The last gear of a servo is also its output shaft. It gives 1.18 N m in a stall, with 59 N sideways at the middle of the spline, 2 below its end. The spline stands out in dust and damp. 20,000 a year.

Heights are from the lower bearing's underside.
- Lower bearing, 6 x 10 x 2.5: its inner ring sits on a fixed journal, so you hold the outer ring.
- Upper bearing, 6 x 10 x 3, from 8.85 to 11.85: the housing holds its outer ring.
- Driver: 11 teeth, module 0.5, 20°, shifted +0.4, from 1.6 to 5.9, axis 10.8 away, turning 2.82 times as fast. A 13.6 wheel on that axis starts at 5.9.
- Screw bosses stand 8.6 from your axis.
- Sensor blade, 3 wide, 1.56 thick and springy, ends at 4.5.
- A 2 x 5 dowel at radius 5.4 must stand up to 8.3 and take 219 N. At mid-travel it is on the side away from the driver, in line with the blade's width; it swings 95° each way, to its stops.
- Cover hole: 6.1, from 12.05 to 13.1.
- Horn: 25 teeth, 5.9 across, from 13.1 to 17.1, with an M3 screw.

Gear, shaft and spline are one piece, so no joint lies between the teeth and the horn. The exposed spline asks for stainless, and a tooth force of 1.18 N m / 7.97 mm = 148 N asks for hardness: 420 at 48 HRC. It is turned, milled and hobbed soft, then both bearing seats are ground in one holding.

The wheel has 31 teeth, 4.0 wide. A +0.26 shift suits the 10.8 centres and gives 16.8 across, inside the screw bosses.

A 12 mm hub under it takes the lower bearing in a 9.994 press seat. The upper ring slides on at 5.994, so no press goes through the balls. The 1.5 slot squeezes the sensor blade and removes its play.

The dowel stands in a blind 2.05 hole, bonded, since a press could crack the hard wheel; 0.83 remains to the tooth roots. A plain 5.9 land fills the cover's hole. The M3 thread is 6.5 deep.

CAD program (CadQuery, mm):

```python
"""Output gear, drawn from the lower bearing's underside up. The constants that end in _Z, and SPLINE_TOP, count from the servo's bottom face, 24.9 lower."""

import math
import cadquery as cq

LEAD_IN = 0.3


class Teeth:
    def __init__(self, module, count, shift, thinning, coat=0):
        self.module, self.count, self.shift, self.thinning, self.coat = module, count, shift, thinning, coat


PRESSURE_ANGLE = 20
SHIFT = 0.4  # in modules, as is a tooth's thinning, which gives the backlash: 0.15 degrees at this mesh, of 0.6 in the whole servo
OUTPUT_CENTRES = 10.8  # of the last stage, which the output wheel's shift spreads


def involute(angle):
    return math.tan(angle) - angle


def centres(a, b):
    return a.module * (a.count + b.count) / 2


def spread(pinion, count, distance):
    """The wheel that meshes with the pinion at this centre distance."""
    wheel = Teeth(pinion.module, count, pinion.shift, pinion.thinning, pinion.coat)
    pressure = math.radians(PRESSURE_ANGLE)
    working = math.acos(centres(pinion, wheel) / distance * math.cos(pressure))
    shifts = (pinion.count + count) * (involute(working) - involute(pressure)) / (2 * math.tan(pressure))
    wheel.shift = round(shifts - pinion.shift, 3)
    return wheel


PINION_3 = Teeth(0.5, 11, SHIFT, 0.02)
OUTPUT_TEETH = spread(PINION_3, 31, OUTPUT_CENTRES)


def tip_r(teeth):
    return teeth.module * (teeth.count / 2 + 1 + teeth.shift)


def root_r(teeth):
    return tip_r(teeth) - 2.25 * teeth.module


GEAR_EDGE = 0.1
OUTPUT_Z, OUTPUT_H = 26.5, 4.0
SPLINE_TEETH, SPLINE_D, SPLINE_ROOT_D = 25, 5.9, 5.3
SPLINE_Z, SPLINE_TOP, SPLINE_EDGE = 38.0, 42.0, 0.25
SPLINE_RUN_OUT, COLLAR_ROOT = 0.3, 0.4
HORN_THREAD, HORN_PITCH, HORN_THREAD_L, HORN_DRILL_L = 3.0, 0.5, 6.5, 8.0  # depths


class Bearing:
    def __init__(self, bore, outside, width, shielded):
        self.bore, self.outside, self.width, self.shielded = bore, outside, width, shielded


UPPER_BEARING, LOWER_BEARING, RING = Bearing(6, 10, 3, True), Bearing(6, 10, 2.5, False), 0.55  # MR106ZZ and MR106
UPPER_BEARING_Z, LOWER_BEARING_Z, COLLAR_D, HUB_D = 33.7, 24.9, 7.0, 12.0
HUB_PRESS = 0.006
JOURNAL_PLAY = 0.006
RING_RELIEF = 0.2  # keeps a shoulder off the bearing's other ring
BLADE_T, BLADE_SLOT_L, BLADE_SLOT_H, BLADE_SLOT_R, BLADE_SLOT_EDGE = 1.5, 4.2, 2.0, 0.6, 0.2  # the potentiometer's slot
STOP_PIN_R = 5.4
STOP_PIN_Z = 28.2
STOP_HOLE = 2.05  # a slip fit with retaining compound, since a press would crack the hardened wheel


def polar(r, angle):
    return r * math.cos(angle), r * math.sin(angle)


def half_tooth(teeth, r):
    """Half the angle that an involute tooth spans at radius r."""
    pressure = math.radians(PRESSURE_ANGLE)
    there = math.acos(min(1, teeth.module * teeth.count / 2 * math.cos(pressure) / r))
    thickness = math.pi / 2 + 2 * teeth.shift * math.tan(pressure) - teeth.thinning - teeth.coat / teeth.module
    return thickness / teeth.count + involute(pressure) - involute(there)


def gear_outline(teeth):
    """Involute teeth with round roots; the first tooth points along +X."""
    pitch, tip, foot = 2 * math.pi / teeth.count, tip_r(teeth), root_r(teeth) + 0.25 * teeth.module
    radii = [foot + (tip - foot) * k / 4 for k in range(5)]
    outline = cq.Workplane("XY").moveTo(*polar(foot, -half_tooth(teeth, foot)))
    for k in range(teeth.count):
        rising = [polar(r, k * pitch - half_tooth(teeth, r)) for r in radii]
        falling = [polar(r, k * pitch + half_tooth(teeth, r)) for r in reversed(radii)]
        outline = (
            outline.spline(rising[1:], includeCurrent=True)
            .threePointArc(polar(tip, k * pitch), falling[0])
            .spline(falling[1:], includeCurrent=True)
            .threePointArc(polar(root_r(teeth), (k + 0.5) * pitch), polar(foot, (k + 1) * pitch - half_tooth(teeth, foot)))
        )
    return outline.close()


def tooth_gaps(teeth, z0, z1):
    blank = cq.Workplane("XY").circle(tip_r(teeth) + 0.5).extrude(z1 - z0)
    return blank.cut(gear_outline(teeth).extrude(z1 - z0)).translate((0, 0, z0))


def output_profile():
    """The output gear's turned outside, as (radius, z) from the spline's end to the hub's underside. Under the spline a plain land fills the cover's hole."""
    top, seat_z, wheel_z = (z - LOWER_BEARING_Z for z in (SPLINE_TOP, UPPER_BEARING_Z, OUTPUT_Z))
    seat_top, wheel_top = seat_z + UPPER_BEARING.width, wheel_z + OUTPUT_H
    spline, seat, wheel = SPLINE_D / 2, (UPPER_BEARING.bore - JOURNAL_PLAY) / 2, tip_r(OUTPUT_TEETH)
    return [(spline - SPLINE_EDGE, top), (spline, top - SPLINE_EDGE), (spline, seat_top + LEAD_IN), (seat, seat_top), (seat, seat_z),
            (COLLAR_D / 2, seat_z), (COLLAR_D / 2, wheel_top + COLLAR_ROOT), (COLLAR_D / 2 + COLLAR_ROOT, wheel_top),
            (wheel - RING_RELIEF, wheel_top), (wheel, wheel_top - RING_RELIEF), (wheel, wheel_z + GEAR_EDGE), (wheel - GEAR_EDGE, wheel_z),
            (HUB_D / 2, wheel_z), (HUB_D / 2, GEAR_EDGE), (HUB_D / 2 - GEAR_EDGE, 0)]


def output_pocket():
    """The lower bearing's seat in the hub, as (radius, z) from its mouth inward."""
    seat, depth = (LOWER_BEARING.outside - HUB_PRESS) / 2, LOWER_BEARING.width
    relief = seat - RING - GEAR_EDGE
    return [(seat + RING_RELIEF, 0), (seat, RING_RELIEF), (seat, depth), (relief, depth), (relief, depth + RING_RELIEF), (0, depth + RING_RELIEF)]


def spline_grooves(z0, z1):
    """90 degree grooves, the first on +X."""
    groove = cq.Wire.makePolygon([cq.Vector(0, 0, 0), cq.Vector(0.33, -0.33, 0), cq.Vector(0.33, 0.33, 0)], close=True)
    return (
        cq.Workplane("XY", origin=(0, 0, z0))
        .polarArray(SPLINE_ROOT_D / 2, 0, 360, SPLINE_TEETH)
        .eachpoint(lambda loc: groove.moved(loc), True)
        .extrude(z1 - z0)
    )


top, wheel_z, tap_drill = SPLINE_TOP - LOWER_BEARING_Z, OUTPUT_Z - LOWER_BEARING_Z, (HORN_THREAD - HORN_PITCH) / 2
wheel_top, slot_z = wheel_z + OUTPUT_H, LOWER_BEARING.width + RING_RELIEF
horn_hole = [(0, top - HORN_DRILL_L - tap_drill / math.tan(math.radians(59))), (tap_drill, top - HORN_DRILL_L), (tap_drill, top - HORN_THREAD_L),
             (HORN_THREAD / 2, top - HORN_THREAD_L), (HORN_THREAD / 2, top - RING_RELIEF), (HORN_THREAD / 2 + RING_RELIEF, top)]

# of the spline; they run out into the land
foot = SPLINE_Z - LOWER_BEARING_Z
run_out_r = SPLINE_ROOT_D / 2 + 2 * SPLINE_RUN_OUT
run_out = cq.Solid.makeCone(run_out_r, run_out_r - 3 * SPLINE_RUN_OUT, 3 * SPLINE_RUN_OUT, cq.Vector(0, 0, foot - 2 * SPLINE_RUN_OUT))
grooves = spline_grooves(top, foot - 2 * SPLINE_RUN_OUT).cut(cq.Workplane(obj=run_out))

blade_slot = (
    cq.Workplane("XY", origin=(0, 0, slot_z))
    .box(BLADE_SLOT_L, BLADE_T, BLADE_SLOT_H, centered=(True, True, False))
    .edges("|Z")
    .fillet(BLADE_SLOT_R)
)
blade_slot_mouth = cq.selectors.BoxSelector(
    (-BLADE_SLOT_L / 2 - 0.1, -BLADE_T / 2 - 0.1, slot_z - 0.1),
    (BLADE_SLOT_L / 2 + 0.1, BLADE_T / 2 + 0.1, slot_z + 0.1),
    boundingbox=True,
)
stop_hole = (
    cq.Workplane("XY", origin=(-STOP_PIN_R, 0, STOP_PIN_Z - LOWER_BEARING_Z))
    .circle(STOP_HOLE / 2)
    .extrude(wheel_top - (STOP_PIN_Z - LOWER_BEARING_Z))
)

gear = (
    cq.Workplane("XZ")
    .polyline(output_profile() + output_pocket() + horn_hole)
    .close()
    .revolve(360, (0, 0, 0), (0, 1, 0))
    .cut(tooth_gaps(OUTPUT_TEETH, wheel_z, wheel_top))
    .cut(grooves)
    .cut(blade_slot)
    .edges(blade_slot_mouth)
    .chamfer(BLADE_SLOT_EDGE)
    .cut(stop_hole)
    .edges(cq.selectors.NearestToPointSelector((-STOP_PIN_R, 0, wheel_top)))
    .chamfer(GEAR_EDGE)
)

result = gear
```
